Four hinge knuckles are screwed to the edge of a 110 kg cabinet door, whose skin is only 1.5 mm thick. When the open door hits its stop, the top knuckle is pushed inwards with up to 5 kN. A part inside the edge must spread that push into the door's frame.

Interfaces, with z from the door's mid-height:
- A stile's flange stands square to the skin, and the part may be welded to it. From there the skin is flat for 11.5 mm, then curves in with a 6 mm inside radius.
- Screw axes lie 5.5 mm from that flange, 6.5 mm above and below z = −709, −229, 251 and 731.
- M5 x 12 screws come from inside. At least 6 mm must engage in the knuckle.
- Free height 1,900 mm; free depth from the skin 6 mm.

Dry indoor room. 1,000 a year.

A plain bar is enough: S235, 12 x 4 mm, sawn to 1,802 mm and drilled in a jig. It is stitch welded to the stile's flange just above and just below each knuckle, the top one included, so a push on one knuckle passes through the bar and into the flange edge-on, where sheet is stiff. The stitches must start at the knuckle's ends, 13 mm from its middle, because a bar loaded on its flat can't carry the push far. Over those 26 mm, 5 kN bends it with 5,000 x 26 / 16 = 8,100 N mm, and it gives way at 235 x 12 x 4² / 4 = 11,300 N mm. With 50 mm between the stitches the bending would be 23,100 N mm, too much for the bar alone.

The thickness follows from the screws. Of 12 mm, 1.5 goes through the skin and 4 through the bar, which leaves 6.5 mm in the knuckle. A 5 mm bar would leave 5.5 mm, too little.

The 12 mm width uses the flat of the skin, runs only 0.5 mm into the curve, and still carries a 9.5 mm screw head. The eight holes lie 0.5 mm off the bar's centreline, to meet axes 5.5 mm from the flange. They are 5.8 mm wide, so the screws find the knuckles' threads despite the weld's scatter.

CAD program (CadQuery, mm):

```python
"""Door stiffener. Stitch welded to the stile's flange just above and below each knuckle, whose screws clamp the skin's edge against it"""

import cadquery as cq

HEAVY = 2
SKIN = 1.5
HEIGHT = 1942
BOTTOM = 44
MID = BOTTOM + HEIGHT / 2
LEFT = -290
GAP = 7
HINGES = [306 + 480 * i for i in range(4)]
KNUCKLE_Y = -14.5
KNUCKLE_SCREWS = (-6.5, 6.5)
CASE_H = 1802
BACKING = (4, 12, CASE_H)                            # bar behind the hinge knuckles
BACKING_AT = (LEFT + SKIN + BACKING[0] / 2, -GAP - HEAVY - BACKING[1] / 2)


def holes(plane, d, places, reach=3):
    return cq.Workplane(plane).pushPoints(places).circle(d / 2).extrude(reach, both=True)


bar = cq.Workplane("XY").box(*BACKING).cut(
    holes("YZ", 5.8, [(KNUCKLE_Y - BACKING_AT[1], z + dz - MID) for z in HINGES for dz in KNUCKLE_SCREWS])
)

result = bar
```
